An artificial leg needs a connector under its knee frame that lets a technician tilt the shin by 7° in pitch or roll and then lock it. Measure from the frame's flat underside, outward. The frame offers a 16 mm bore 8.3 mm deep, an M10 screw on the same axis that reaches 3 mm past the face, and a 4 mm dowel 13 mm straight behind the axis that stands out 4 mm. The mating fitting has a spherical seat of radius 25 mm, centred 12.5 mm inside the frame, and a 27.2 mm bore. Its four M8 set screws press 15.8 mm out and 7.3 mm from the axis, each leaning 8°. The tube's ledge begins 27 mm out. A step brings 120 N m, the proof load 366 N m. Make 400 a year.

The set screws must both lock the tilt and pull the fitting onto its seat. So the four flats widen outward at 8°, from 13 mm across at the root to 16.3 mm at the top, and each screw draws the dome home.

At the proof load a screw pushes with 366 / 0.0283 = 12.9 kN, 5.4 mm above the root. The 13 mm square there sees about 190 MPa. I use 420 stainless, hardened so that the screw tips do not dent it, with a 1.5 mm root radius.

The piece is turned from bar and its four flats are milled. A 36 mm base spreads the moment on the frame. The 15.9 mm spigot centres it and also gives the M10 thread its length: 11 mm are engaged, and the drill's full diameter stops 2.4 mm short of the root. Its 118° point runs on for 2.6 mm, so it ends 0.1 mm past the root, but in the middle of the square, where bending puts no stress. The 4.1 mm dowel hole fixes the direction of the flats.

CAD program (FreeCAD, mm):

```python
"""Pyramid."""

import math
import FreeCAD as App
import Part
from FreeCAD import Vector


def tan(degrees):
    return math.tan(math.radians(degrees))


DOME_R, DOME_SUNK = 25, 12.5  # the sphere's centre lies this far behind the pyramid's base
PYRAMID_D = 36
PYRAMID_H, PYRAMID_TOP, PYRAMID_STUB_D, PYRAMID_SLOPE, PYRAMID_ROOT = 22.1, 16.3, 20, 8, 1.5
SPIGOT_D = 16
SPIGOT_PLAY = 0.1
SHIN_BOLT = dict(d=10, core=8.5, tap=13.5, drill=16, spigot=8)  # 36 kN keep the joint shut to 195 N m, and a step asks 120
DOWEL_R = 13
DOWEL_IN = 4
DOWEL_SLIP = 4.1


def dome_point(r):
    return Vector(r, 0, math.sqrt(DOME_R**2 - r**2) - DOME_SUNK)


NECK_Z = dome_point(PYRAMID_STUB_D / 2).z
NECK_R = PYRAMID_TOP / 2 - (PYRAMID_H - NECK_Z) * tan(PYRAMID_SLOPE)


def pyramid_section(d, bolt):
    """The half section, with its corners broken."""
    spigot = (SPIGOT_D - SPIGOT_PLAY) / 2
    stub = PYRAMID_STUB_D / 2
    rim, neck = dome_point(d / 2), dome_point(stub)
    below = Part.makePolygon([
        Vector(0, 0, PYRAMID_H),
        Vector(0, 0, -bolt["spigot"]),
        Vector(spigot - 0.5, 0, -bolt["spigot"]),
        Vector(spigot, 0, -bolt["spigot"] + 0.5),
        Vector(spigot, 0, 0),
        Vector(d / 2 - 0.3, 0, 0),
        Vector(d / 2, 0, 0.3),
        rim,
    ])
    dome = Part.Arc(rim, dome_point((d / 2 + stub) / 2), neck).toShape()
    above = Part.makePolygon([
        neck,
        Vector(stub, 0, PYRAMID_H - 0.8),
        Vector(stub - 0.8, 0, PYRAMID_H),
        Vector(0, 0, PYRAMID_H),
    ])
    return Part.Face(Part.Wire(below.Edges + [dome] + above.Edges))


PYRAMID_FACES = [
    App.Placement(Vector(0, 0, 0), App.Rotation(Vector(0, 0, 1), a))
    * App.Placement(Vector(NECK_R, 0, NECK_Z), App.Rotation(Vector(0, 1, 0), PYRAMID_SLOPE))
    for a in range(0, 360, 90)
]  # at their roots, with x out of the face


def pyramid_flank():
    """What one of the four faces takes off the stub."""
    y = -PYRAMID_STUB_D
    r = PYRAMID_ROOT
    mid = r * (1 - math.sqrt(0.5))
    start, end = Vector(r, y, 0), Vector(0, y, r)
    sides = Part.makePolygon([
        start,
        Vector(PYRAMID_STUB_D / 2, y, 0),
        Vector(PYRAMID_STUB_D / 2, y, PYRAMID_H),
        Vector(0, y, PYRAMID_H),
        end,
    ])
    root = Part.Arc(end, Vector(mid, y, mid), start).toShape()
    outline = Part.Face(Part.Wire(sides.Edges + [root]))
    return outline.extrude(Vector(0, 2 * PYRAMID_STUB_D, 0))


d = PYRAMID_D
bolt = SHIN_BOLT

pyramid = pyramid_section(d, bolt).revolve(Vector(0, 0, 0), Vector(0, 0, 1), 360)

flank = pyramid_flank()
for face in PYRAMID_FACES:
    pyramid = pyramid.cut(flank.transformed(face.toMatrix()))

bolt_base = Vector(0, 0, -bolt["spigot"])
pyramid = pyramid.cut(Part.makeCylinder(bolt["d"] / 2, bolt["tap"], bolt_base))
pyramid = pyramid.cut(Part.makeCylinder(bolt["core"] / 2, bolt["drill"], bolt_base))
pyramid = pyramid.cut(Part.makeCylinder(DOWEL_SLIP / 2, DOWEL_IN + 0.5, Vector(0, DOWEL_R, 0)))

result = pyramid.removeSplitter()
Part.show(result)
```
